Background: the front castors of a delivery robot hang under narrow aluminium arms, and something must join the two. Datum is the castor's swivel axis; sizes in mm.
- Castor below: top plate 84 x 74, 4 thick, with four 9 mm holes on 66 (across the robot) x 56 (along it). M8 x 16 screws come from below.
- Arm above: 38 wide, 21.9 thick, with two 9 mm holes 40 apart along the robot. M8 x 30 screws with 1.6 washers come from above.
- Load: 1.05 kN upward from wheels that touch the floor 22 off the axis, in any direction.
- A castor must be changeable from below without loosening the arm.
- Wet floors. Yearly need: 600.

The castor's holes are 66 mm apart and the arm is only 38 mm wide, so the joining piece has to reach out on both sides and hold threads there. Steel threads also stand repeated castor changes better than aluminium ones.

A flat plate does it: S235, 7.94 mm thick, laser cut to 90 x 80 mm, which covers the castor's plate with 3 mm to spare all round. It has six M8 threads, four for the castor and two for the arm, so neither joint needs a loose nut.

The thickness comes from the threads, about one diameter deep. The arm's screws enter 6.5 mm and stop short of the castor's plate. The castor's screws come out 4 mm at the top, 10 mm clear of the arm's flanks.

Bending is small. With the wheels trailing sideways, one pair of screws carries about 0.87 kN at 14 mm from the arm's edge, which is 12 N m and some 15 MPa.

The model, in FreeCAD:

```python
"""Castor pad."""

import FreeCAD as App
import Part
from FreeCAD import Vector

CASTOR_BOLTS = (66, 56)
CASTOR_TOP = (84, 74)
PAD_T, PAD_SCREWS = 7.94, 40


def spots(pitch, centres=((0, 0),)):
    """The corners of a rectangle about each centre; a pitch of 0 leaves a pair."""
    return [(cx + x, cy + y) for cx, cy in centres for x in sorted({-pitch[0] / 2, pitch[0] / 2}) for y in sorted({-pitch[1] / 2, pitch[1] / 2})]


length, width = CASTOR_TOP[0] + 6, CASTOR_TOP[1] + 6
pad = Part.makeBox(length, width, PAD_T, Vector(-length / 2, -width / 2, 0))
pad = pad.makeFillet(8, [e for e in pad.Edges if e.BoundBox.ZLength > PAD_T / 2])

holes = [Part.makeCylinder(8 / 2, PAD_T + 2, Vector(x, y, -1)) for x, y in spots(CASTOR_BOLTS) + spots((0, PAD_SCREWS))]
pad = pad.cut(holes)

result = pad
Part.show(result)
```
